Please design the outer boom that carries a quadcopter's motor pod. Distances run outward from the floor of the hinge socket, where the boom stops. That socket is bored 45.3 mm for a bonded joint, 39 mm long, with a 3 mm pin in each side at 21 mm. The pod's clamp, bored 45.1 mm, covers 334 to 450 mm; M3 screws enter the boom from both sides at 350 and 412 mm, and a lamp closes the clamp's outer end. The rotor's axis is at 402 mm and lifts with 190 N in a gust. Two 5.2 mm power leads and a signal lead run inside and come out on top at 230 mm, through a grommet that is 16.7 mm across at the boom's surface. It works outdoors. Mass counts, since there are four on each craft, 400 a year.

Both neighbours are bored for a 45 mm round tube, which is also a good section for bending and twist and leaves room for the leads. I saw it from drawn 6061-T6, 440 mm long, so that it ends 10 mm inside the clamp.

The wall is the real choice. At the socket's mouth the moment is 190 × 0.363 = 69 N m. A 1 mm wall has a section modulus of 1,490 mm³, so the stress is 46 MPa, far below yield. The rotor rises about 1.3 mm. More wall would add mass without need; this tube weighs 0.16 kg.

The lead hole is 18 mm, which clears the grommet by 0.65 mm all round. It goes through the upper wall only, where the moment has fallen to 33 N m. Holes of 3 mm for the pins and 3.1 mm for the screws are drilled in a jig, so that hinge and pod line up.

CAD program (FreeCAD, mm):

```python
"""Arm tube."""

import FreeCAD as App
import Part
from FreeCAD import Vector

MOTOR_R = 750  # centre to rotor
HINGE_R = 293  # centre to the fold pins
TUBE_D = 45
TUBE_WALL = 1
STUB_SEAT = 55
STUB_PIN_X = 76
STUB_D = 52
ARM_TUBE_R, ARM_TUBE_L, LEAD_HOLE = HINGE_R + STUB_SEAT, 440, 18
CLAMP_D = 52
CLAMP_PINS_X = (-52, 10)
LEAD_X = -172
UP = (0, 0, 1)


def at(x, y, z, up=UP):
    """The place of a screw or hole, with the head's side toward up."""
    return Vector(x, y, z), Vector(*up)


def each(x, places):
    return [(point + Vector(x, 0, 0), up) for point, up in places]


def round_tube(x_sides, x_upright, radius):
    """Screws that point at an arm's axis: from both sides at each of x_sides, from above and below at each of x_upright."""
    return [at(x, k * radius, 0, (0, k, 0)) for x in x_sides for k in (-1, 1)] + [at(x, 0, k * radius, (0, 0, k)) for x in x_upright for k in (-1, 1)]


STUB_PINS = round_tube([STUB_PIN_X], [], STUB_D / 2 - 0.5)
CLAMP_PINS = round_tube(CLAMP_PINS_X, [], CLAMP_D / 2)


def drill(shape, places, d, depth):
    return shape.cut([Part.makeCylinder(d / 2, depth, point, -up) for point, up in places])


def tube(d, bore, length):
    return Part.makeCylinder(d / 2, length).cut(Part.makeCylinder(bore / 2, length))


def arm_tube(start, length, holes):
    """A length of arm tube along x, with holes given as places in the arm's frame."""
    part = tube(TUBE_D, TUBE_D - 2 * TUBE_WALL, length)
    part.rotate(Vector(0, 0, 0), Vector(0, 1, 0), 90)
    for places, d in holes:
        part = drill(part, each(-start, places), d, 14)
    return part


pins, screws = each(HINGE_R, STUB_PINS), each(MOTOR_R, CLAMP_PINS)

result = arm_tube(ARM_TUBE_R, ARM_TUBE_L, [(pins, 3), (screws, 3.1), ([at(MOTOR_R + LEAD_X, 0, TUBE_D / 2 + 1)], LEAD_HOLE)])
Part.show(result)
```
